This spindle raises and lowers a small hot-melt gun by hand. Datum: the top of the slide plate, z = 0. The plate is 15 mm thick and has a reamed 8 mm hole. A bridge, 12 mm thick and also reamed 8 mm, has its underside at z = 161. Between them the gun's holder travels on two 16 mm rods, one each side of you, their axes 19 mm from yours. The holder is 43 mm tall and tapped M10 right through.

The holder's underside must stop at z = 38 at the bottom, and the spindle should provide that stop. At the top the holder meets the bridge. The spindle must turn freely but stay captive between plate and bridge. The weight is about 50 N, and the holder may reach 70 °C. The setter has a small open spanner and reaches in from behind, near the top. 40 a year.

I let one turned piece do three jobs. At the foot is a collar 14 mm across and 38 mm long. It stands on the slide plate and carries the weight, and its top is the lower stop. It leaves 4 mm to each rod.

Journals of 7.94 mm run in the two reamed holes. Between the collar and the bridge comes the M10 thread, with a 3 mm relief at its lower end. It stops at 160.8 mm, so its chamfered end lies 0.2 mm under the bridge. That keeps the spindle captive without pinching it. The standard pitch of 1.5 mm gives fine setting, and it doesn't run down under 50 N.

The upper journal stands 9 mm above the bridge, and its last 8 mm has two flats, 6 mm across, for the spanner. Stainless 303 turns and threads well and needs no coating near warm melt.

CAD program (build123d, mm):

```python
"""Height screw."""

import math
from build123d import *

CUT = Mode.SUBTRACT
GUN_LOW = 100
GUN_HIGH = 180
GUN_SQUARE = 62
HOLDER_TOP = 12
SLIDE = (124, 100, 15)
MINI_H = 16
STAND_Z = MINI_H + SLIDE[2]
STAND_L = GUN_HIGH + HOLDER_TOP - STAND_Z
COLLAR_L = GUN_LOW - GUN_SQUARE / 2 - STAND_Z
BRIDGE, JOURNAL_D, JOURNAL_L, SQUARE = (62, 21, 12), 8, 10, (6, 8)


def block(x0, x1, y0, y1, z0, z1, mode=Mode.ADD):
    with Locations(((x0 + x1) / 2, (y0 + y1) / 2, (z0 + z1) / 2)):
        Box(abs(x1 - x0), abs(y1 - y0), abs(z1 - z0), mode=mode)


def shape(points):
    """A sketch through (u, v) or (u, v, corner radius)."""
    spots, bends = [Vector(*p[:2]) for p in points], []
    for k, (p, spot) in enumerate(zip(points, spots)):
        a, b, r = (spots[k - 1] - spot).normalized(), (spots[(k + 1) % len(spots)] - spot).normalized(), sum(p[2:])
        half = math.radians(a.get_angle(b)) / 2
        bends.append([spot + a * r / math.tan(half), spot + (a + b).normalized() * (r / math.sin(half) - r), spot + b * r / math.tan(half)] if r else [spot])
    edges = []
    for bend, following in zip(bends, bends[1:] + bends[:1]):
        edges += [Edge.make_three_point_arc(*bend)] if len(bend) > 1 else []
        edges += [Edge.make_line(bend[-1], following[0])] if (bend[-1] - following[0]).length > 1e-6 else []
    return Face(Wire(edges))


def turned(profile, axis=Axis.Z, mode=Mode.ADD):
    """Revolves (radius, station) about Z or Y."""
    revolve((Plane.XZ if axis == Axis.Z else Plane.XY) * shape(profile), axis, mode=mode)


JOURNAL_R, SPINDLE_TOP = JOURNAL_D / 2 - 0.03, STAND_L + BRIDGE[2] + 1 + SQUARE[1]
SPINDLE_NECK, SPINDLE_END = COLLAR_L + 3, STAND_L - 0.2
SPINDLE_PROFILE = [(0, -JOURNAL_L), (JOURNAL_R - 0.5, -JOURNAL_L), (JOURNAL_R, 0.5 - JOURNAL_L), (JOURNAL_R, 0), (7, 0), (7, COLLAR_L), (4, COLLAR_L), (4, SPINDLE_NECK), (5, SPINDLE_NECK),
                   (5, SPINDLE_END - 1), (JOURNAL_R, SPINDLE_END), (JOURNAL_R, SPINDLE_TOP - 0.5), (JOURNAL_R - 0.5, SPINDLE_TOP), (0, SPINDLE_TOP)]

with BuildPart() as screw:
    turned(SPINDLE_PROFILE)
    for s in (-1, 1):
        block(s * SQUARE[0] / 2, s * JOURNAL_D, -JOURNAL_D, JOURNAL_D, SPINDLE_TOP - SQUARE[1], SPINDLE_TOP, CUT)  # spanner flats

result = screw.part
```
